A vacuum gripper for eggs has an aluminium plate with air channels in its underside, closed by a flat lid that carries 18 suction cups. Design the seal between them.

- Channels: three, each 15 mm wide with round ends, centred on y -48, 0 and 48 and running between end centres at x ±120. One 20 mm wide channel crosses them at x -77.
- The channels are 4 mm deep from the plate's face. Round them all runs a step, 4 mm wide and 1 mm deep, for the seal.
- The lid lies flat on the plate's face, held by M3 screws between the channels.
- Cup stems come up through the lid every 48 mm along each channel. They are 5 mm thick and stand 0.8 mm proud.
- Vacuum -30 kPa, cold air, washed-down surroundings, eggs below.
- 100 a year.

A seal that lay only on the step would be a frame of strips less than 4 mm wide and over 260 mm long, which would stretch and twist in the fitter's hands. So I let the foam span the channels as well. It becomes one sheet with three broad bars and a cross bar, and it lies in the step with 0.3 mm of gap all round.

The material is closed-cell silicone foam, because open cells would leak along the sheet. It is 1.5 mm thick and the step is 1 mm deep, so the lid squeezes it by a third and then stops on metal. Over a channel the foam is free and takes 1.5 of the 4 mm, which leaves 2.5 mm for air.

Eighteen 8 mm holes let the air through and clear the stem ends by 1.5 mm. The sheet is laser cut, so 100 a year need no cutting die.

CAD program (FreeCAD, mm):

```python
"""Manifold gasket."""

import FreeCAD as App
import Part
from FreeCAD import Vector

GASKET = 1.5
EGG_PITCH = 48
EGG_ROWS = (6, 3)
CUPS = [(EGG_PITCH * (i - (EGG_ROWS[0] - 1) / 2), EGG_PITCH * (j - (EGG_ROWS[1] - 1) / 2)) for j in range(EGG_ROWS[1]) for i in range(EGG_ROWS[0])]
CHANNEL = 15
INLET_X = -77
STEM_THREAD = (5, 0.8)


def slot(x, y, r, thickness):
    """A round-ended bar along X, with its end centres at -x and x."""
    wire = Part.Wire([
        Part.LineSegment(Vector(-x, y - r, 0), Vector(x, y - r, 0)).toShape(),
        Part.Arc(Vector(x, y - r, 0), Vector(x + r, y, 0), Vector(x, y + r, 0)).toShape(),
        Part.LineSegment(Vector(x, y + r, 0), Vector(-x, y + r, 0)).toShape(),
        Part.Arc(Vector(-x, y + r, 0), Vector(-x - r, y, 0), Vector(-x, y - r, 0)).toShape(),
    ])
    return Part.Face(wire).extrude(Vector(0, 0, thickness))


GASKET_LAND = 4  # beside each channel
CROSS_CHANNEL = 20


def channel_plan(thickness, margin=0):
    """A channel over each row of cups, and one across them under the inlet."""
    x, y = max(CUPS)
    rows = [slot(x, row_y, CHANNEL / 2 + margin, thickness) for row_y in (-y, 0, y)]
    # the ends of the cross channel lie inside the outer rows
    width = CROSS_CHANNEL + 2 * margin
    cross = Part.makeBox(width, 2 * y, thickness, Vector(INLET_X - width / 2, -y, 0))
    return cross.multiFuse(rows).removeSplitter()


def manifold_gasket():
    """Closed-cell silicone foam."""
    plate = channel_plan(GASKET, GASKET_LAND - 0.3)
    holes = [Part.makeCylinder((STEM_THREAD[0] + 3) / 2, GASKET + 2, Vector(x, y, -1)) for x, y in CUPS]
    return plate.cut(Part.makeCompound(holes))


result = manifold_gasket()
Part.show(result)
```
